Rear shell of a hinged touch display on a field instrument; 3,000 a year. Datum: hinge axis; x towards the instrument, z up with the display hanging.

- Front frame: joint plane x = -2.5; outline y = ±55, z = -87 to -13, corners 5 mm. Its lower lip, outer face at z = -85.45, has openings 7.4 mm wide at y = ±30, ending at x = -0.2.
- Two hinge tabs, rear faces at x = 1, are clamped by screws into the frame at y = ±11, z = -7.5. Their 7 mm barrels lie on the axis; 4 mm shafts leave sideways.
- The hinge end fits a slot of y = ±20.
- Display: rear face x = 0.5, with electronics to x = 3.5 at y = ±9, z = -27 to -19. A foam sheet, 88 × 40 × 1.5 mm, sits on it, centred at z = -48.
- Two 2 mm cables leave near the axis.
- Room behind: x = 7.2.
- It takes a hand's push on the screen.

A thin shell with an arm at the top does the job, moulded in PC-ABS V0. It is 9 mm deep, to x = 6.5, with 1.4 mm sides and a 1.8 mm back.

Screws are needed only at the arm, where the hinges load it. Bosses come down to x = 1 and clamp the tabs against the frame, and the screw heads sink into wells. The lower edge snaps on: two barbs 7 mm wide stand 0.55 mm off the wall and catch about 0.4 mm behind the frame's lip. Slots through the back let the mould's steel form the barbs without slides.

Eight ribs, 1.2 mm thick, end at x = 1.5. They squeeze the foam from 1.5 to 1 mm and carry a push on the screen up towards the arm. The innermost stand at y = ±11, clear of the electronics.

The arm is 39.4 mm wide for its 40 mm slot. An 8 × 8 mm window lets the cables out close to the axis, where they bend least as the display swings.

The model, in FreeCAD:

```python
"""Monitor back."""

import math

import FreeCAD as App
import Part
from FreeCAD import Vector

DRAFT = 1
PLAY = 0.2
PASS = 2.5
MONITOR = (-55, 55, -87, -13)
MONITOR_SEAM = -2.5
MONITOR_BACK = 6.5
ARM_Y = 19.7
ARM_BACK = [(MONITOR_SEAM, 7.3), (2.5, 7.1), (MONITOR_BACK, 3.5), (MONITOR_BACK, -17), (MONITOR_SEAM, -17.2)]
ARM_SCREWS = [(s * 11, -7.5) for s in (1, -1)]
ARM_SEAT = 4
CASE_WALL = 1.4
BARB_Y = (-30, 30)
BARB_W = 7
BARB_X = -0.3
BARB = 0.55


def narrowing(start, end, draft=DRAFT):
    """What each side loses to the draft between start and end."""
    return abs(end - start) * math.tan(math.radians(draft))


def drafted_box(start, end, y, z, width, height, draft=DRAFT):
    """A box along X, centred on (y, z), full size at start and narrower at end."""
    wires = []
    for x, inset in ((start, 0), (end, narrowing(start, end, draft))):
        w, h = width / 2 - inset, height / 2 - inset
        corners = [(-w, -h), (w, -h), (w, h), (-w, h), (-w, -h)]
        wires.append(Part.makePolygon([Vector(x, y + a, z + b) for a, b in corners]))
    return Part.makeLoft(wires, True, True)


def drafted_pin(start, end, y, z, radius):
    """A round pin along X, full size at start and narrower at end."""
    return Part.makeCone(
        radius,
        radius - narrowing(start, end),
        abs(end - start),
        Vector(start, y, z),
        Vector(1 if end > start else -1, 0, 0),
    )


def prism(outline, y, half):
    """An outline in (x, z), extruded by half to each side of y."""
    points = [Vector(px, y - half, pz) for px, pz in outline]
    return Part.Face(Part.makePolygon(points + points[:1])).extrude(Vector(0, 2 * half, 0))


def monitor_outline(x, inset):
    """The monitor's rounded outline at x."""
    y0, y1, z0, z1 = MONITOR
    r = 5 - inset
    arcs = []
    for cy, cz, start in (
        (y1 - 5, z1 - 5, 0),
        (y0 + 5, z1 - 5, 90),
        (y0 + 5, z0 + 5, 180),
        (y1 - 5, z0 + 5, 270),
    ):
        angles = [math.radians(start + a) for a in (0, 45, 90)]
        arcs.append([Vector(x, cy + r * math.cos(a), cz + r * math.sin(a)) for a in angles])
    edges = []
    for i, arc in enumerate(arcs):
        edges.append(Part.Arc(*arc).toShape())
        edges.append(Part.LineSegment(arc[2], arcs[(i + 1) % 4][0]).toShape())
    return Part.Wire(edges)


def monitor_block(end, inset=0):
    """The monitor's rounded outline, from the seam to end."""
    return Part.makeLoft(
        [
            monitor_outline(MONITOR_SEAM, inset),
            monitor_outline(end, inset + narrowing(MONITOR_SEAM, end)),
        ],
        True,
        True,
    )


def arm_block(outline, start, end, inset=0):
    sides = drafted_box(start, end, 0, 0, 2 * (ARM_Y - inset), 60)
    return prism(outline, 0, ARM_Y + 1).common(sides)


BARB_Z = MONITOR[2] + CASE_WALL

screw_wells = [drafted_pin(MONITOR_BACK, ARM_SEAT, y, z, 4.7 / 2) for y, z in ARM_SCREWS]

back_outer = monitor_block(MONITOR_BACK)
back_edges = [e for e in back_outer.Edges if all(v.X > MONITOR_BACK - 0.01 for v in e.Vertexes)]
back_outer = back_outer.makeFillet(2, back_edges)
back_outer = back_outer.fuse(arm_block(ARM_BACK, MONITOR_SEAM, 12))
for y in BARB_Y:
    # the steel that forms the barbs passes here
    back_outer = back_outer.cut(drafted_box(MONITOR_BACK, BARB_X, y, BARB_Z + 0.6, BARB_W + 0.2, 1.3, 0.6))
for well in screw_wells:
    back_outer = back_outer.cut(well)

body = back_outer.cut(monitor_block(MONITOR_BACK - 1.8, CASE_WALL))
body = body.cut(
    arm_block([(-3, 5.2), (1.8, 5.1), (4.6, 2.6), (4.6, -16), (-3, -16.2)], MONITOR_SEAM, 12, 2.2)
)
for y, z in ARM_SCREWS:
    body = body.fuse(drafted_pin(MONITOR_BACK - 1.5, 1, y, z, 6.8 / 2))

for y in BARB_Y:
    barb = prism(
        [
            (MONITOR_SEAM + PLAY, BARB_Z - 0.1),
            (BARB_X, BARB_Z - 0.1),
            (BARB_X, BARB_Z + BARB),
            (BARB_X - 0.5, BARB_Z + BARB),
        ],
        y,
        BARB_W / 2,
    )
    body = body.fuse(barb)

# carry a hand's push into the arm
for y, top in ((11, -10), (18.4, -14), (29, -14), (40, -14)):
    for s in (1, -1):
        body = body.fuse(drafted_box(MONITOR_BACK - 1.5, 1.5, s * y, (top - 73) / 2, 1.2, top + 73))

for well in screw_wells:
    body = body.cut(well)
for y, z in ARM_SCREWS:
    body = body.cut(Part.makeCylinder(PASS / 2, 9, Vector(-1, y, z), Vector(1, 0, 0)))

# the display's lead leaves the window aslant
window = Part.makeBox(9, 8, 8, Vector(-1, -4, -5.5))
window_edges = [e for e in window.Edges if abs(e.Vertexes[0].X - e.Vertexes[-1].X) > 1]
body = body.cut(window.makeFillet(1, window_edges))

# for the hinges' shafts
body = body.cut(prism([(-3, -2.3), (2.2, -2.2), (2.2, 2.2), (-3, 2.3)], 0, 25))

result = body.removeSplitter()
Part.show(result)
```
